Please design the pressure tube of a solenoid gas valve. It keeps the gas in while the magnet works through its wall. Heights are in mm from the upper face of a flat spring.

- Spring: the tube presses its rim down outside 15 diameter; the arms inside rise 0.5.
- Valve body: 17 bore up to 2.5, then a 19.4 counterbore with a 16.5 x 1.5 O-ring already in place.
- Steel flux plate: underside at 4.5, holds the tube down; bore 12.2, as in the coil above.
- Plunger: 10.2 diameter from height 1 upward; it needs 0.3 of air all round.
- Magnetic pole: spigot 10.75 diameter from 18.6 to 22.8, then a 12 shoulder. This joint must be gas-tight.

Flux must cross from plate to plunger, not run up the tube. Gas reaches 10 bar and may be oxygen. The shop has no beam welding. Yearly need: 2,000.

A magnetic tube would lead the flux past the plunger, so this one is 316L. Its low carbon content also suits furnace brazing, which joins it to the pole. The 10.8 mm bore leaves a braze gap of 0.025 mm round the spigot and gives the plunger its 0.3 mm of air.

The wall is 0.6 mm, since every tenth widens the gap that the flux must cross. At 10 bar the hoop stress is 1 x 5.4 / 0.6 = 9 MPa.

The tube is turned in one piece with its foot, 16.97 mm across and 4.5 mm high. Gas pushes the tube up with 1 x 226 = 226 N, and its shoulder passes that to the flux plate. A recess underneath, 15 mm across and 1 mm deep, gives the spring's arms room to rise.

The foot starts with a 20° lead-in from 16.24 mm, smaller than the O-ring, so it enters without cutting the rubber.

CAD program (OpenSCAD, mm):

```openscad
// Guide tube. z = 0 is the underside of the valve body; the brief's heights
// start at TUBE_Z = 16.2, the upper face of the flat spring.

$fn = 96;

BORE_D = 17;
FIT = 0.03;  // a pilot's play in its bore
PILOT_D = BORE_D - FIT;
ROOM_D = 15;
LEDGE_Z = 6;
// ISO 3601-2 lead-in, where the guide tube enters its O-ring
LEAD_IN_L = 1;
LEAD_IN_ANGLE = 20;
LEAD_IN_D = PILOT_D - 2 * LEAD_IN_L * tan(LEAD_IN_ANGLE);
LEAF_T = 0.1;
SPACER_L = 10;
UPPER_LEAF_Z = LEDGE_Z + LEAF_T + SPACER_L;
TUBE_Z = UPPER_LEAF_Z + LEAF_T;
TUBE_TOP = 39;
TUBE_D = 12;
TUBE_BORE = 10.8;
TUBE_FOOT = 4.5;
RECESS_DEEP = 1;
FLUX_Z = TUBE_Z + TUBE_FOOT;

// A solid of revolution about z, from [diameter, z] corners.
module turned(profile) {
    rotate_extrude()
        polygon([for (p = profile) [p[0] / 2, p[1]]]);
}

turned([
    [ROOM_D, TUBE_Z],
    [LEAD_IN_D, TUBE_Z],
    [PILOT_D, TUBE_Z + LEAD_IN_L],
    [PILOT_D, FLUX_Z],
    [TUBE_D, FLUX_Z],
    [TUBE_D, TUBE_TOP],
    [TUBE_BORE, TUBE_TOP],
    [TUBE_BORE, TUBE_Z + RECESS_DEEP],
    [ROOM_D, TUBE_Z + RECESS_DEEP]
]);
```
